A toy robot's arms are one colour, with an oval of another colour on each shoulder. Paint isn't allowed, so the oval is a part of its own, the same on both sides; 120,000 a year.

The arm is a shell with a flat outer face, 1.8 mm thick. The shoulder axis is Z, outward, with Y up. The face passes through (0,-1,8.3) and looks 11 degrees upward from the axis. Its opening is an oval prism along Z, centred at X 0, Y 0.3, with half axes of 7.8 and 10.4 mm, the longer one upright. A rim round it stands 0.6 mm proud.

The part goes in from inside before the arm is closed. It should bulge out smoothly beyond the rim. A child will pick at it, and it is small enough to choke on, so it must not come out even if the cement fails.

Safety sets the shape: the oval must be wider behind the wall than the hole it fills. A flange 1 mm thick, reaching 1.2 mm beyond the oval all round, lies against the inside of the arm's face. With the arm closed, a pull from outside loads the flange and not the cement.

A push loads only the cement. If that fails, the part drops into the arm, and with the flange alone it could come out edgewise: the flange is 17.8 mm across the short way, and the hole is 21.2 mm long in the leaning face. So there is a second ring, 1 mm thick, on the back of the flange, with half axes of 11 and 12 mm. At 22 mm across the short way, that can't pass the hole however it turns, and it still clears the inside of the arm by 0.3 mm.

The visible part has half axes of 7.7 and 10.3 mm, which leaves 0.1 mm all round. Its sides run along Z, as the opening does, so it slides straight in. The flange and the ring lean 11 degrees with the face, and so does the tool's parting.

The front is a dome, 2.6 mm above the face at its highest. At its sides it starts level with the 0.6 mm rim, and at top and bottom about 0.3 mm above it, so it offers hardly any edge to a fingernail.

It is moulded in ABS, which takes cement and comes in any colour. The back is hollow, with a 1.5 mm top and 1.2 mm sides, so the dome doesn't sink.

The part in build123d (millimetres):

```python
"""Shoulder oval."""

from build123d import *

WALL = 1.8
THIN = 1.2  # ribs, flanges and small covers
SNUG = 0.05  # between mouldings that lie on each other
REACH = 60  # cutters and bosses run this far before they are trimmed
CAP_AT = (0, -1, 8.3)
CAP_TILT = 11
INSERT_OVAL, INSERT_PROUD = (7.7, 10.3), 2.6
INSERT_RING = (11, 12)  # half axes; wider every way than the hole is long


def oval(x, y, half_x, half_y, z0=0, z1=REACH):
    """An elliptic prism along Z."""
    return Solid.extrude(Face(Wire([Edge.make_ellipse(half_x, half_y, Plane((x, y, z0)))])), (0, 0, z1 - z0))


def egg(at, long, wide, turn=0):
    """A spheroid with semi-axes long and wide; its axis lies in XY, turn degrees from X."""
    with BuildPart() as spheroid:
        with BuildSketch():
            Ellipse(long, wide)
            split(bisect_by=Plane.XZ)
        revolve(axis=Axis.X)
    return spheroid.solid().moved(Location(at, (0, 0, turn)))


CAP = Pos(*CAP_AT) * Rot(X=-CAP_TILT)


def insert_prism(grow, z0=0):
    return oval(0, 0.3, INSERT_OVAL[0] + grow, INSERT_OVAL[1] + grow, z0, 20)


def cap_layer(z0, z1):
    return Solid.make_box(60, 60, z1 - z0, Plane((-30, -30, z0))).moved(CAP)


with BuildPart() as piece:
    add(egg((0, 1.3, INSERT_PROUD - 16), 23.5, 16, 90).moved(CAP) & insert_prism(0) & cap_layer(-WALL - 0.5, 5))
    add(insert_prism(THIN) & cap_layer(-WALL - SNUG - 1, -WALL - SNUG))  # flange
    add(oval(0, 0.3, *INSERT_RING) & cap_layer(-WALL - SNUG - 2, -WALL - SNUG - 1))  # ring that keeps it in the arm if the cement fails
    add(egg((0, 1.3, INSERT_PROUD - 16), 22, 14.5, 90).moved(CAP) & insert_prism(-THIN), mode=Mode.SUBTRACT)

result = piece.part
```
